Job: shield four sheathed cables along the outside of a robot's forearm, between two other covers. Positions are along the forearm from the elbow axis, and heights are from the forearm's axis.

The neighbours:
- two rails with tops at height 128 mm, 14 mm wide, centred 32 mm to each side, from 677 to 909 mm
- M5 threads in both rails at 765 and 870 mm
- flanges of the forearm crossing below, flat at height 127 mm
- the rear cover, which ends at 617 mm at its foot, at height 101 mm, and leans back 3° above it
- the front cover, whose round nose starts at 929.5 mm, with a rubber insert round the cables flush with its tip

The cables lie side by side, 34 mm wide and 8 mm thick, centred at height 137 mm, and run straight through both ends. The part meets weld spatter and knocks, but no sealing is asked. It must come off without unplugging a cable. 1,500 a year.

An open-ended trough set over the cables does the job and lifts off without disturbing them. It is gravity die cast in aluminium A356: everything draws one way with 3° of draft, and the feet can be cast on.

The trough is 310 mm long at the foot, from 618 to 928 mm. Its ends lean in with the draft, so at the cables' height it leaves 3 to 4 mm to the rear cover and about 2 mm to the front cover's insert. Some spatter can land on the sheaths there. It is 52 mm wide with 4 mm walls, which gives 44 mm inside at the foot for 34 mm of cables. The top is at height 152 mm and the ceiling at 148 mm, 7 mm above the cables.

Its rim is faced at 128 mm to sit on the rails, and so passes 1 mm over the flanges. Two pairs of lugs, 16 mm wide, reach out over the rails and take four M5 screws with 6 mm under their heads. A 12 mm radius along the top edges sheds knocks.

The model, in build123d:

```python
"""Cable channel. x runs along the forearm from the elbow axis and z across it; heights run from the forearm's axis toward -y."""

import math
from typing import NamedTuple
from build123d import *

STOCK = 3  # on cast iron faces that are machined
COVER_STOCK, COVER_DRAFT = 1.5, 3  # of die castings
PITCH = {3: 0.5, 4: 0.7, 5: 0.8, 6: 1, 8: 1.25, 10: 1.5, 12: 1.75, 16: 2, 20: 2.5, 24: 3}
TAP_DRILL = {3: 2.5, 4: 3.3, 5: 4.2, 6: 5, 8: 6.8, 10: 8.5, 12: 10.2, 16: 14, 20: 17.5, 24: 21}
CLEARANCE = {3: 3.4, 4: 4.5, 5: 5.5, 6: 6.6, 8: 9, 10: 11, 12: 13.5, 16: 17.5}
CAP_HEAD = {3: (5.5, 2.5), 4: (7, 3), 5: (8.5, 4), 6: (10, 5), 8: (13, 6), 10: (16, 8), 12: (18, 10), 16: (24, 14)}  # ISO 4762: head, key
X, Y, Z = Vector(1, 0, 0), Vector(0, 1, 0), Vector(0, 0, 1)


def polar(r, degrees):
    return r * math.cos(math.radians(degrees)), r * math.sin(math.radians(degrees))


def spot(at, up, x=None):
    """A place on a face: its z points out of the work."""
    return Plane(Vector(at), x or (Y if abs(up.X) > 0.9 else X), up).location


def joined(arcs):
    """A face bounded by arcs (start, middle, end) and the lines between them."""
    edges = []
    for (a, mid, b), following in zip(arcs, arcs[1:] + arcs[:1]):
        if (a - b).length > 1e-6:
            edges.append(Edge.make_three_point_arc(a, mid, b))
        if (b - following[0]).length > 1e-6:
            edges.append(Edge.make_line(b, following[0]))
    return Face(Wire(edges))


def outline(corners, inset=0.0):
    """A polygon of corners (x, y) or (x, y, radius), moved in by inset."""
    points = [Vector(*c[:2]) for c in corners]
    hand = math.copysign(1, sum(a.cross(b).Z for a, b in zip(points, points[1:] + points[:1])))
    arcs = []
    for k, p in enumerate(points):
        u, v = (p - points[k - 1]).normalized(), (points[(k + 1) % len(points)] - p).normalized()
        turn = math.atan2(u.cross(v).Z, u.dot(v))
        inward = (Z.cross(u) + Z.cross(v)).normalized() * hand
        p = p + inward * (inset / math.cos(turn / 2))
        side = math.copysign(1, turn * hand)
        r = max(corners[k][2] - inset * side, 1.5) if len(corners[k]) > 2 else 0
        leg = r * math.tan(abs(turn) / 2)
        arcs.append((p - u * leg, p + inward * (side * r * (1 / math.cos(turn / 2) - 1)), p + v * leg))
    return joined(arcs)


def belt(circles, inset=0.0):
    """The outline that wraps circles (x, y, radius) anticlockwise; a negative radius is a hollow."""
    normals = []
    for a, b in zip(circles, circles[1:] + circles[:1]):
        run = Vector(b[0] - a[0], b[1] - a[1])
        normals.append(math.atan2(run.Y, run.X) - math.acos((a[2] - b[2]) / run.length))
    arcs = []
    for k, (x, y, r) in enumerate(circles):
        sweep = (normals[k] - normals[k - 1]) % math.copysign(2 * math.pi, r)
        arcs.append([Vector(x, y) + Vector(*polar(r - inset, math.degrees(normals[k - 1] + sweep * f))) for f in (0, 0.5, 1)])
    return joined(arcs)


def oblong(x0, x1, y0, y1, r=0):
    return [(x, y, r)[: 3 if r else 2] for x, y in ((x0, y0), (x1, y0), (x1, y1), (x0, y1))]


def disc(x, y, r):
    return Pos(x, y) * Face(Wire.make_circle(r))


def level(axis, at):
    """The sketch plane across an axis: (y, z) across X, (x, z) across Y, (x, y) across Z."""
    return Plane.YZ.offset(at) if axis == X else Plane.XZ.offset(-at) if axis == Y else Plane.XY.offset(at)


def pad(sketch, axis, start, end, draft=0, edge=0, foot=0):
    """A sketch extruded from start to end with draft, its far edge and its foot rounded."""
    face, way = level(axis, start) * sketch, axis * (end - start)
    face = face if face.normal_at().dot(way) > 0 else -face
    solid = Solid.extrude_taper(face, way, draft) if draft else Solid.extrude(face, way)
    for r, at in ((edge, end), (foot, start)):
        if r:
            solid = solid.fillet(r, [e for e in solid.edges() if all(abs((e @ t).dot(axis) - at) < 1e-3 for t in (0, 0.5, 1))])
    return solid


def spun(corners, at=Location()):
    """A profile of corners (r, z) or (r, z, radius), revolved about the z of a place."""
    return at * Solid.revolve(Plane.XZ * outline(corners), 360, Axis.Z)


def boss(at, d, below, above, edge=3):
    """A round cast boss with draft."""
    return spun([(0, -below), (d / 2 + 0.05 * (below + above), -below), (d / 2, above, edge), (0, above)], at)


def cut(*tools):
    add(list(tools), mode=Mode.SUBTRACT)


class Rim(NamedTuple):
    """A milled face on an outline, which shape(inset) gives: the cut clears all within the first inset, but for a boss."""

    shape: object
    axis: Vector
    at: float
    way: int
    insets: tuple
    boss: float = 0  # across a boss in the middle, which stands above the face

    def solid(self):
        face = self.shape(self.insets[0])
        return pad(face - disc(0, 0, self.boss / 2) if self.boss else face, self.axis, self.at, self.at + self.way * 2 * STOCK)


class Drilled(NamedTuple):
    """A drilled hole, perhaps tapped, reamed or countersunk; depth is that of the full diameter."""

    at: Location
    d: float
    depth: float
    tap: float = 0
    thread: float = 0
    pitch: float = 0
    ream: bool = False
    sink: float = 0

    def solid(self):
        r, mouth = self.d / 2, (self.tap or self.d) / 2
        top = [(self.sink / 2, 0), (mouth, mouth - self.sink / 2)] if self.sink else [(mouth, 0)]
        thread = [(mouth, -self.thread), (r, -self.thread)] if self.tap else []
        return spun([(0, 0), *top, *thread, (r, -self.depth), (0, -self.depth - 0.3 * self.d)], self.at)


def tapped(at, size, thread, pitch=0):
    step = pitch or PITCH[size]
    return Drilled(at, size - pitch if pitch else TAP_DRILL[size], thread + math.ceil(2 * step), size, thread, pitch)


class Screws(NamedTuple):
    """A set of like screws, those from M10 up of class 12.9: each spot is the seat of a head, grip what they clamp."""

    size: int
    length: int
    grip: float
    spots: list

    def clear(self, start=0.0, sink=0):
        return [Drilled(s * Pos(0, 0, -start), CLEARANCE[self.size], self.grip - start + 1, sink=sink) for s in self.spots]

    def tapped(self, through=0):
        reach = through + 2 * PITCH[self.size] + 1 if through else self.length - self.grip + 1.5 * PITCH[self.size]
        return [tapped(s * Pos(0, 0, -self.grip), self.size, math.ceil(reach)) for s in self.spots]

    def seen(self, place):
        return self._replace(spots=[place * s for s in self.spots])


def machine(*features):
    for group in features:
        cut(*[f.solid() for f in group])


FLIP = Rot(180, 0, 0)
CHANNEL_Y, CHANNEL_X = -128, (618, 928)
CHANNEL_SCREWS = Screws(5, 16, 6, [spot((x, CHANNEL_Y - 6, z), -Y) for x in (765, 870) for z in (32, -32)])


class Cover(NamedTuple):
    """A die-cast shell on the outline shape(inset), from its rim to its top, with a pocket for each screw head."""

    shape: object
    axis: Vector
    rim: float
    top: float
    edge: float
    screws: Screws
    wall: float = 6
    draft: float = COVER_DRAFT
    dowels: list = []

    @property
    def way(self):
        return 1 if self.top > self.rim else -1

    @property
    def parting(self):
        return self.rim - self.way * COVER_STOCK

    @property
    def ceiling(self):
        return self.top - self.way * self.wall

    @property
    def face(self):
        return Rim(self.shape, self.axis, self.rim, -self.way, (-20, self.wall + 20))

    def pocket(self, seat, grow, start):
        """Room for a head, open to the side where it lies near the edge."""
        plane = level(self.axis, 0)
        centre, r = plane.to_local_coords(seat.position), CAP_HEAD[self.screws.size][0] / 2 + 1.2 + grow
        centre = Vector(centre.X, centre.Y)
        gap, nearest, _ = self.shape(0).outer_wire().distance_to_with_closest_points(centre)
        mouth = nearest + (nearest - centre).normalized() * 6
        near_edge = gap < CAP_HEAD[self.screws.size][0] + 8 and self.shape(0).is_inside(centre)
        sketch = belt([(centre.X, centre.Y, r), (mouth.X, mouth.Y, r + 3)]) if near_edge else disc(centre.X, centre.Y, r)
        return pad(sketch, self.axis, start, self.top + self.way * 15, -COVER_DRAFT)

    def shell(self):
        lugs = [boss(s, CAP_HEAD[self.screws.size][0] + 5, self.screws.grip + COVER_STOCK, 0, 1) for s in self.screws.spots] + [boss(s, 16, COVER_STOCK, 17) for s in self.dowels]
        pockets = [self.pocket(s, 0, s.position.dot(self.axis)) for s in self.screws.spots]
        return pad(self.shape(0), self.axis, self.parting, self.top, self.draft, self.edge) + lugs - pockets

    def hollow(self):
        room = pad(self.shape(self.wall), self.axis, self.parting, self.ceiling, self.draft, max(self.edge - self.wall, 2))
        return room - [self.pocket(s, 4, self.parting) for s in self.screws.spots] - [self.post(s, 16) for s in self.dowels]

    def post(self, at, d, stock=COVER_STOCK):
        """A boss that hangs from the ceiling down to a place whose z points at the top."""
        return boss(at * FLIP, d, abs(self.top - at.position.dot(self.axis)), stock, 1)

    def ribs(self, seat, ends, thick, foot):
        """They hang from the ceiling down to a level, and run from a bearing's seat to other places."""
        start, *ends = (tuple(level(self.axis, 0).to_local_coords(s.position))[:2] for s in (seat, *ends))
        return [pad(belt([(*start, thick / 2), (*end, thick / 2)]), self.axis, foot, self.top, -COVER_DRAFT) for end in ends]

    def notch(self, x0, x1, half, top):
        """A way for the cables through an end wall."""
        return pad(outline(oblong(x0, x1, -half, half, 3)), self.axis, self.parting, top, COVER_DRAFT)


def make_cover(cover, outer, room, *features):
    with BuildPart() as piece:
        add(outer)
        cut(room)
        machine([cover.face], *features)
    return piece.part


CHANNEL = Cover(lambda inset: outline(oblong(CHANNEL_X[0] - 30, CHANNEL_X[1] + 30, -26, 26, 20), inset), Y, CHANNEL_Y, -152, 12, CHANNEL_SCREWS, 4)


def channel_outer():
    with BuildPart() as channel:
        add(CHANNEL.shell())
        add([pad(belt([(s.position.X, z, 8) for z in (32, -32)]), Y, CHANNEL.parting, s.position.Y, COVER_DRAFT) for s in CHANNEL_SCREWS.spots[::2]])
        add(pad(outline(oblong(*CHANNEL_X, -60, 60)), Y, CHANNEL.parting, -160, COVER_DRAFT), mode=Mode.INTERSECT)
    return channel.part


def channel_room():
    return pad(CHANNEL.shape(CHANNEL.wall), Y, CHANNEL.parting, CHANNEL.ceiling, COVER_DRAFT, CHANNEL.edge - CHANNEL.wall)


result = make_cover(CHANNEL, channel_outer(), channel_room(), CHANNEL_SCREWS.clear())
```
